- Turns a small magnet under a sensor, so that an encoder can count turns without power.
- Datum: the shaft's gear end; z toward the sensor.
- Gear: plastic, bore 2.54 mm, z 0 to 3.6, put on from the gear end once the shaft is in its bearings. It must not slip.
- Two ball bearings, 3 × 7 × 3 mm, fill z 3.6 to 9.6 in a fixed tower. Their inner rings are 4.3 mm across at the face. The shaft enters them from the sensor's side.
- Magnet: 4 mm across, 2 mm thick, magnetised across its diameter, outer face at z 13.
- A glass disc 20.4 mm across spins next to the magnet, its axis 13.5 mm away.
- Speed up to 6560 rpm, practically no load.
- Three in each motor: 90,000 a year.

A steel shaft would draw off the magnet's field, so I use free-cutting brass, turned on the bar and finished at the cup end in a collet.

The gear end has to pass through both 3 mm bearings, so its knurl is only 2.6 mm across. That is still 0.06 mm tight in the gear's bore. Behind it the journal is 2.98 mm, leaving 0.02 mm for retaining compound.

Above the bearings a land, 4.2 mm across and 0.4 mm high, rests on the inner ring alone and holds the wider cup off the fixed outer ring.

The cup has a 4.1 mm pocket, 2 mm deep, so the magnet ends flush at 13 mm. The glass disc limits its outside. Between the axes there are 13.5 mm, of which the disc takes 10.2; a 5.7 mm cup takes 2.85 and leaves 0.45 mm. The wall round the magnet is then 0.8 mm.

CAD program (CadQuery, mm):

```python
"""Counting shaft. Knurled for its gear; the cup carries a magnet. Origin: the gear's end."""

import cadquery as cq

LEAD_IN = 0.3
SMALL_BEARING = (3, 7, 3, 4.3)  # 683
GEAR_AT = 52.4
TOWER_TOP_AT = 62
TOWER_FLOOR_AT = TOWER_TOP_AT - 2 * SMALL_BEARING[2]
SENSE_MAGNET, MAGNET_POCKET, SENSE_AT = (4, 2), 4.1, 65.4
JOURNAL_D, KNURL_D, CUP_D, CUP_LAND = SMALL_BEARING[0] - 0.02, 2.6, 5.7, (4.2, 0.4)  # the knurl passes through the bearings


def half_section(points):
    """(radius, z) corners, for a revolve about Z."""
    return cq.Workplane("XZ").polyline(points).close()


r, knurl, c = JOURNAL_D / 2, KNURL_D / 2, LEAD_IN
step, land, top = (z - GEAR_AT for z in (TOWER_FLOOR_AT, TOWER_TOP_AT, SENSE_AT))
shaft = half_section([(0, 0), (knurl - c, 0), (knurl, c), (knurl, step), (r, step + r - knurl), (r, land), (CUP_LAND[0] / 2, land), (CUP_LAND[0] / 2, land + CUP_LAND[1]),
                      (CUP_D / 2, land + CUP_LAND[1]), (CUP_D / 2, top), (0, top)]).revolve(360, (0, 0), (0, 1))
pocket = cq.Workplane("XY", origin=(0, 0, top)).circle(MAGNET_POCKET / 2).extrude(-SENSE_MAGNET[1])

result = shaft.cut(pocket)
```
